- Sloping front panel of a toy buggy; it covers the wiring hole and braces the two front walls.
- Datum: underside, midway between the screws; x forward along the slope, y to the side. Slope: 22° down to the front.
- Two walls, 2 mm thick, centred on y = ±21.5, carry it from x = -25.5 to 5. Ahead of x = 5 they rise by 2 mm, with 41 mm free between them.
- One 2 mm screw with a 5 mm washer head goes into each wall at x = 0.
- The underside would meet the deck at x = 26.7.
- Front wheels stand outside |y| = 31; their tops are level with the underside near x = 3.
- Load: a child's hand, and falls from a table.
- 30,000 a year, for dry rooms.

A panel held by two screws can be a plain plate: 2 mm plywood, laser cut.

Its front part is 40.6 mm wide and drops between the walls with 0.2 mm on each side. The shoulders behind it meet the walls' steps at x = 5, so the hood finds its place before a screw goes in. The same fit keeps the walls apart at the nose.

The screw holes are 2.3 mm, clear of the 2 mm thread, so the heads pull the plate down on the walls. Beside them the plate is 50 mm wide, which supports the whole washer and stays inside the wheels. Further back, where it is higher than the wheels, it spreads to 72 mm.

It ends at x = 23.5, short of the deck. A diamond and four side windows lighten it.

The part in build123d (millimetres):

```python
"""Hood."""

from build123d import *

PLY = 2                     # basswood plywood
PLAY = 0.2                  # on each side of the front part, between the walls
WALL_Y = 21.5               # middle of the walls
CLEAR_D = 2.3
HOOD_STEP = 5
HOOD_NOSE_Y = WALL_Y - PLY / 2 - PLAY
HOOD_EDGE = [(-25.5, 0), (-34, 36), (-16.5, 36), (-7, 25), (3, 25), (HOOD_STEP, 23), (HOOD_STEP, HOOD_NOSE_Y), (19.5, HOOD_NOSE_Y), (23.5, 16.5), (23.5, 0)]
HOOD_DIAMOND = [(-20, 0), (-16.5, 4), (-2, 0)]
HOOD_WINDOWS = [[(-28, 31.5), (-18.5, 31.5), (-13, 25), (-26, 25)],
                [(-10.5, 22), (-3.5, 15.5), (20.5, 10), (-4, 12.5)]]


def outline(points):
    """The face inside these corners, turned to look up."""
    face = Face(Wire.make_polygon(points))
    return face if face.normal_at().Z > 0 else -face


with BuildPart() as hood:
    with BuildSketch():
        add(outline(HOOD_EDGE))
        for window in (HOOD_DIAMOND, *HOOD_WINDOWS):
            add(outline(window), mode=Mode.SUBTRACT)
        with Locations((0, WALL_Y)):
            Circle(CLEAR_D / 2, mode=Mode.SUBTRACT)
        mirror(about=Plane.XZ)
    extrude(amount=PLY)

result = hood.part
```
